A table of a bench robot runs in a covered aluminium trough, and this piece closes the trough's ends. Seen from outside, x runs right from the trough's middle and z up from its underside, in mm.

- Trough: 112 wide, M3 threads in its end at x ±51, z 31 and x ±40, z 4.
- Cover: underside at z 48, reaching 10 beyond the trough, with M3 screws at x ±35, 5 from its end.
- Front end: a buffer with an M4 stud, 4.5 long, sits on the inner face at x −16, z 41. A runaway table pushes it outward with up to 570 N.
- Rear end: an M4 screw at x −24, z −5 pulls the belt's tensioner, and its head needs a seat.
- Four per machine, 1,200 a year.

Front and rear ask for different holes but the same outline. One block with both sets of holes serves all four places, which makes one part of 1,200 a year. It is milled from 6061-T6 plate, 112 wide, 60 high and 10 thick, the length that the cover leaves.

The block reaches 12 mm below the trough, because the tension screw passes 5 mm below it and its head must bear on solid metal.

The buffer sits above all four fixing screws, so a crash tips the block about the trough's lower edge. The upper pair then takes 570 x 41 / 31 = 750 N. The buffer is off centre, so the nearer screw gets about 500 N, which an M3 carries. The cover's threads go 7 mm into the top edge, in the middle of the thickness.

The model, in CadQuery:

```python
"""Y end block. Here z counts from the bench, so the trough's underside is at z 103; y runs inward from the block's outer face."""

import cadquery as cq


def pair(half, middle=0):
    return middle - half, middle + half


PITCH = {3: 0.5, 4: 0.7, 5: 0.8, 6: 1, 8: 1.25}
CLEARANCE = {3: 3.4, 4: 4.5, 5: 5.5, 6: 6.6, 8: 9}
BED_T = 8
TENSIONER_T = 10
Y_HALF = 56
Y_TOP = 154
Y_BLOCK_T = 10
Y_COVER_T = 3
Y_BED_Z = 103
Y_BELT_X = 24
Y_JACK_Z = Y_BED_Z - TENSIONER_T / 2
Y_RAIL_X = -16
Y_COVER_SCREW_X = pair(35)
Y_END_HOLES = [(x, 134) for x in pair(51)] + [(x, Y_BED_Z + BED_T / 2) for x in pair(40)]
Y_BUFFER_Z = 144


def tapped(body, face, points, m, depth):
    """A blind thread, drilled three pitches deeper."""
    return (
        body.copyWorkplane(face)
        .pushPoints(points)
        .hole(m, depth)
        .pushPoints(points)
        .hole(m - PITCH[m], depth + 3 * PITCH[m])
    )


outer = cq.Workplane("XZ")
inner = cq.Workplane("ZX", origin=(0, Y_BLOCK_T, 0))
top = cq.Workplane("XY", origin=(0, Y_BLOCK_T / 2, Y_TOP - Y_COVER_T))

end = (
    cq.Workplane("XY", origin=(0, 0, Y_BED_Z - 12))
    .box(2 * Y_HALF, Y_BLOCK_T, Y_TOP - Y_COVER_T - (Y_BED_Z - 12), centered=(True, False, False))
    .copyWorkplane(outer)
    .pushPoints(Y_END_HOLES)
    .hole(CLEARANCE[3], Y_BLOCK_T)
    .pushPoints([(-Y_BELT_X, Y_JACK_Z)])
    .hole(CLEARANCE[4], Y_BLOCK_T)
)
end = tapped(end, inner, [(Y_BUFFER_Z, Y_RAIL_X)], 4, 6)
end = tapped(end, top, [(x, 0) for x in Y_COVER_SCREW_X], 3, 7)

result = end
```
